Round each propeller of a camera quadcopter goes a duct that guards the blades and also serves as a landing foot; 1,600 are needed a year. From the arm's underside on the motor's axis, the tips of the 85 mm propeller sweep between 25 and 29 mm up. The arm ends in a pad of 14.5 mm radius and leaves inboard at 36.7° to the craft's cross axis, reaching 6.5 mm up with its wires, which climb to about 11 mm where they pass under the duct's ring. Four M3 screws on a 16 mm circle, in line with the craft's axes, come from below through headed metal sleeves, 4.5 mm across and 2 mm long under a 7 mm head, which seat on the arm. Other fasteners hang 5 mm below the arm and must not touch the ground. The next duct's axis is 109.6 mm away. A landing brings 43 N, and a side push of 8 N on the rim must not reach the blades.

A guard that gets knocked needs a tough plastic, and 1,600 a year justify a mould: polycarbonate, 1.6 mm thick in the ring.

The bore is 87 mm at the blades, a 1 mm tip gap, and flares to a lip 101.5 mm across. It opens upward by 1°, and the ribs are drafted too, so the mould parts along the axis.

Three struts, about 6 mm wide, curve down to the hub. Keels under them and gussets up the bore, below the blades, stiffen the ring. I estimate that about 10 N closes the gap, which is to be tested. With the struts 120° apart and the screws 90° apart, one duct can be turned to clear the arm at every corner.

A rim under the hub stands 8 mm below the arm, so the fasteners clear the ground by 3 mm. The hub's floor is 1.85 mm, so the 2 mm sleeves always seat on the arm. Small vee ribs, flattened by 0.1 mm, take up the slack.

CAD program (FreeCAD, mm):

```python
"""Duct. Its z = 0 is the underside of its foot; the arm's underside lies at z = 8."""

import FreeCAD as App
import Part
from FreeCAD import Vector
from math import cos, hypot, radians, sin, sqrt, tan

FOOT_H = 5
HUB_T = 3
ARM_Z = FOOT_H + HUB_T  # underside of the arms
PAD_R = 14.5
MOTOR_CROSS = 16
THROAT_R, DUCT_WALL, DUCT_DRAFT = 43.5, 1.6, 1
RING_Z, THROAT_Z, LIP_R, LIP_ANGLE = ARM_Z + 15, ARM_Z + 26.3, 9.2, 71
STRUT_W, STRUT_BEND_AT, STRUT_TOP_R, STRUT_HUB_R = 5.6, 20, 4.5, 7
KEEL_W, KEEL_H = 4, 3  # a keel under each strut
GUSSET_W, GUSSET_FROM, GUSSET_UP = 5.4, 39, 9  # each strut runs out up the bore, below the blades
FOOT_R, FOOT_W, FOOT_DRAFT = 14, 1.8, 0.15  # the craft lands on this rim, with all screws 3 mm clear of the floor
HUB_FLOOR, HUB_HOLE_D = 1.85, 4.6
LIMITER_L = 2
LIMITER_HEAD_D = 7
CRUSH_RIBS, CRUSH_W, CRUSH = 3, 1, 0.1  # each sleeve's head flattens these ribs as it seats, and so holds the duct tight on the arm; drawn as moulded
SKIRT_R = THROAT_R - (THROAT_Z - RING_Z) * tan(radians(DUCT_DRAFT))
STRUT_R = ((SKIRT_R - STRUT_BEND_AT) ** 2 + (RING_Z - ARM_Z) ** 2) / (2 * (RING_Z - ARM_Z))
ORIGIN, Z_AXIS = Vector(0, 0, 0), Vector(0, 0, 1)


def polar(r, angle, about):
    return about + Vector(r * cos(radians(angle)), 0, r * sin(radians(angle)))


def arc(start, end, centre):
    """The shorter arc from start to end about centre."""
    middle = (start + end) * 0.5 - centre
    middle.normalize()
    return Part.Arc(start, centre + middle * (start - centre).Length, end).toShape()


def polygon(points):
    return Part.Face(Part.makePolygon(points + points[:1]))


def around(shape, count=3):
    """Copies of a shape, evenly turned about the z axis."""
    return [shape.rotated(ORIGIN, Z_AXIS, i * 360 / count) for i in range(count)]


strut_centre = Vector(STRUT_BEND_AT, 0, ARM_Z + STRUT_R)
lip_centre = Vector(THROAT_R + LIP_R, 0, THROAT_Z)
bead = polar(LIP_R - DUCT_WALL / 2, 180 - LIP_ANGLE, lip_centre)
rim = polar(DUCT_WALL / 2, 0, bead)


def duct_inside():
    """The duct's inner face from the axis to the lip's rim, as edges in (r, z)."""
    bend_start, bend_end = Vector(STRUT_BEND_AT, 0, ARM_Z), Vector(SKIRT_R, 0, RING_Z)
    throat = Vector(THROAT_R, 0, THROAT_Z)
    flare_end = polar(LIP_R, 180 - LIP_ANGLE, lip_centre)
    return [
        Part.makeLine(Vector(0, 0, ARM_Z), bend_start),
        arc(bend_start, bend_end, strut_centre),
        Part.makeLine(bend_end, throat),
        arc(throat, flare_end, lip_centre),
        arc(flare_end, rim, bead),
    ]


def under_strut(depth, r):
    """The point at radius r on the arc that lies so deep under a strut's inner face."""
    return Vector(r, 0, ARM_Z + STRUT_R - sqrt((STRUT_R + depth) ** 2 - (r - STRUT_BEND_AT) ** 2))


def strut_band(width, lean):
    """The room of a rib along +x: so wide at the arm's underside, its sides leaning out by that angle."""
    low, high = [width / 2 + (z - ARM_Z) * tan(radians(lean)) for z in (0, THROAT_Z)]
    band = polygon([Vector(0, low, 0), Vector(0, high, THROAT_Z), Vector(0, -high, THROAT_Z), Vector(0, -low, 0)])
    return band.extrude(Vector(THROAT_R + 5, 0, 0))


def rib_in_band(face, band):
    slab = face.translated(Vector(0, -STRUT_W, 0)).extrude(Vector(0, 2 * STRUT_W, 0))
    return slab.common(band)


def strut_ribs():
    keel_r = SKIRT_R + DUCT_WALL - 0.4
    heel, low = under_strut(HUB_T + KEEL_H, keel_r - 0.1), FOOT_H - KEEL_H
    top = under_strut(HUB_T - 1, keel_r)
    corners = [
        Vector(STRUT_BEND_AT, 0, low),
        Vector(FOOT_R - FOOT_W / 2, 0, low),
        Vector(FOOT_R - FOOT_W / 2, 0, FOOT_H + 1),
        Vector(STRUT_BEND_AT, 0, FOOT_H + 1),
    ]
    edges = [Part.makeLine(a, b) for a, b in zip(corners, corners[1:])]
    edges += [
        arc(corners[-1], top, strut_centre),
        Part.makeLine(top, heel),
        arc(heel, corners[0], strut_centre),
    ]
    keel = rib_in_band(Part.Face(Part.Wire(edges)), strut_band(KEEL_W, DUCT_DRAFT))
    gusset = polygon([
        under_strut(0.5, GUSSET_FROM),
        Vector(THROAT_R + 0.5, 0, RING_Z - 2),
        Vector(THROAT_R + 0.5, 0, RING_Z + GUSSET_UP),
    ])
    return [keel, rib_in_band(gusset, strut_band(GUSSET_W, -DUCT_DRAFT))]


def crush_rib():  # a vee under the hub's floor, along +x from a screw hole
    x = LIMITER_HEAD_D / 2
    vee = polygon([
        Vector(x, 0, ARM_Z - LIMITER_L - CRUSH),
        Vector(x, CRUSH_W / 2, ARM_Z - HUB_FLOOR),
        Vector(x, -CRUSH_W / 2, ARM_Z - HUB_FLOOR),
    ])
    return vee.extrude(Vector(-LIMITER_HEAD_D / 4, 0, 0))


def strut_window():
    """The room of a strut along +x, flared where it meets the ring."""
    corner = STRUT_W / 2 + RING_Z * tan(radians(DUCT_DRAFT))
    half = [(STRUT_W / 2, 0), (corner, RING_Z), (STRUT_W + STRUT_TOP_R, RING_Z), (STRUT_W + STRUT_TOP_R, RING_Z + 1)]
    outline = [Vector(0, y, z) for y, z in half] + [Vector(0, -y, z) for y, z in reversed(half)]
    strut = polygon(outline).extrude(Vector(THROAT_R + 5, 0, 0))
    inner = [e for e in strut.Edges
             if abs(abs(e.CenterOfMass.y) - corner) < 0.01 and abs(e.CenterOfMass.z - RING_Z) < 0.01]
    return strut.makeFillet(STRUT_TOP_R, inner)


def hub_window():
    width = STRUT_W - 0.1
    arm = Part.makeBox(PAD_R + 2, width, ARM_Z + 1, Vector(PAD_R / 2 - 1, -width / 2, 0))
    hub = Part.makeCylinder(PAD_R, ARM_Z + 1).multiFuse(around(arm)).removeSplitter()
    inner = [e for e in hub.Edges
             if abs(e.BoundBox.ZLength - ARM_Z - 1) < 0.01
             and abs(hypot(e.CenterOfMass.x, e.CenterOfMass.y) - PAD_R) < 0.01]
    return hub.makeFillet(STRUT_HUB_R, inner)


under = polar(LIP_R - DUCT_WALL, 180 - LIP_ANGLE, lip_centre)
outer_throat = Vector(THROAT_R + DUCT_WALL, 0, THROAT_Z)
heel = under_strut(HUB_T, SKIRT_R + DUCT_WALL - 0.1)
foot_bend = Vector(STRUT_BEND_AT, 0, FOOT_H)

# a bowl, which the windows turn into ring, struts and hub
profile = duct_inside() + [
    arc(rim, under, bead),
    arc(under, outer_throat, lip_centre),
    Part.makeLine(outer_throat, heel),
    arc(heel, foot_bend, strut_centre),
    Part.makeLine(foot_bend, Vector(0, 0, FOOT_H)),
    Part.makeLine(Vector(0, 0, FOOT_H), Vector(0, 0, ARM_Z)),
]
bowl = Part.Face(Part.Wire(profile)).revolve(ORIGIN, Z_AXIS, 360)
ring = Part.makeCylinder(2 * THROAT_R, THROAT_Z, Vector(0, 0, RING_Z))
windows = ring.multiFuse(around(strut_window()) + [hub_window()]).removeSplitter()
duct = bowl.common(windows).removeSplitter()

foot = Part.makeCone(FOOT_R - FOOT_DRAFT, FOOT_R, FOOT_H)
duct = duct.fuse(foot).removeSplitter()
ribs = [copy for rib in strut_ribs() for copy in around(rib)]
duct = duct.multiFuse(ribs).removeSplitter()
duct = duct.cut(Part.makeCone(FOOT_R - FOOT_W + FOOT_DRAFT, FOOT_R - FOOT_W, ARM_Z - HUB_FLOOR))

crush = crush_rib().rotated(ORIGIN, Z_AXIS, 180)
crush_ribs, holes = [], []
for rib in around(crush, CRUSH_RIBS):
    crush_ribs += around(rib.translated(Vector(MOTOR_CROSS / 2, 0, 0)), 4)
holes = around(Part.makeCylinder(HUB_HOLE_D / 2, ARM_Z + 1, Vector(MOTOR_CROSS / 2, 0, 0)), 4)
duct = duct.multiFuse(crush_ribs).removeSplitter()
for hole in holes:
    duct = duct.cut(hole)

result = duct.removeSplitter()
Part.show(result)
```
